A toy robot's white ABS chest needs a control panel in a contrasting colour, fixed for good.

1. It lies on a flat, upright face 40 mm wide. Datum: the panel's centre on that face.
2. The face bends away 28.5 mm below the datum. Two lamps begin 36 mm above it.
3. The chest wall is 1.5 mm thick and has two 3.1 mm through holes on the centreline, 18 mm below and 8 mm above the datum. Behind them 10 mm is free.
4. It shows a raised instrument hood near the top and a row of louvres below.
5. A child's fingernail must find no edge to lift, and the colour must not wear off.
6. 50,000 a year.

The panel carries no load, so looks and a firm bond decide. I mould it in coloured ABS, which cements well to the ABS chest and needs no paint.

It is a 36 × 55 mm plate, 1.5 mm thick, which leaves a margin to the bends of the face. Its corners have 4 mm radii and its edges lean 8 degrees. Its back lies flat in cement, so a fingernail finds no gap. Two 3 mm pegs, 3 mm long, fill the holes with 0.1 mm left for cement. They are chamfered to find their way in. They also place the panel, so assembly needs no jig.

The hood rises 2.9 mm above the plate. Solid, it would sink as it cools, so I hollow it from behind. Its face keeps the same 1.5 mm wall, and its leaning sides thin to 1.3 mm. The five louvres are only 0.5 mm deep and leave 1 mm of plate under them. Everything opens straight forward or back, so the mould needs no slides.

The model, in build123d:

```python
"""Chest plate. Z points forward from the torso's front face."""

from build123d import *

DRAFT = 1
WALL = 1.5
LEAD_IN = 0.3
PEG_D = 3
PLATE_W = 36
PLATE_H = 55
PLATE_PEGS = [(0, -18), (0, 8)]


def disc(d, *spots):
    with BuildSketch() as sketch:
        with Locations(*(spots or [(0, 0)])):
            Circle(d / 2)
    return sketch.sketch


def outline(*corners, r=0, inset=0):
    """A polygon; a corner's third number is its radius."""
    with BuildSketch() as sketch:
        Polygon(*[corner[:2] for corner in corners], align=None)
        for x, y, *own in corners:
            if radius := own[0] if own else r:
                fillet(sketch.vertices().sort_by_distance((x, y, 0))[0], radius)
        if inset:
            offset(amount=-inset, kind=Kind.INTERSECTION)
    return sketch.sketch


def slab(x0, x1, y0, y1, r=0):
    return outline((x0, y0), (x1, y0), (x1, y1), (x0, y1), r=r)


def tile(width, height, at=(0, 0), r=0):
    return slab(at[0] - width / 2, at[0] + width / 2, at[1] - height / 2, at[1] + height / 2, r)


def pad(sketch, start, end, taper=DRAFT, on=Plane.XY, mode=Mode.ADD):
    """Extrudes a sketch from one level to another; it narrows by the taper on the way."""
    for face in sketch.faces():
        with BuildPart(mode=Mode.PRIVATE) as feature:
            extrude(face, amount=end - start, dir=(0, 0, 1))
            if taper:
                draft(feature.faces().filter_by(Axis.Z, reverse=True), Plane.XY, taper if end > start else -taper)
        add(on.offset(start).location * feature.part, mode=mode)


def pocket(sketch, start, end, taper=DRAFT, on=Plane.XY):
    pad(sketch, start, end, taper, on, Mode.SUBTRACT)


brow_y, brow_h, brow_top, louvre_pitch = 20, 10, 4.4, 6
with BuildPart() as plate:
    pad(tile(PLATE_W, PLATE_H, r=4), 0, WALL, 8)
    pad(tile(PLATE_W - 5, brow_h, (0, brow_y), 3), WALL, brow_top, 25)
    pocket(tile(PLATE_W - 7, brow_h - 2, (0, brow_y), 2), 0, brow_top - WALL, 20)
    # Louvres on its face
    for k in range(-3, 2):
        pocket(tile(PLATE_W - 12, louvre_pitch / 2, (0, k * louvre_pitch), 1), WALL, WALL - 0.5, 20)
    pad(disc(PEG_D, *PLATE_PEGS), 0, -3, 0)
    chamfer(plate.edges().group_by(Axis.Z)[0], LEAD_IN)

result = plate.part
```
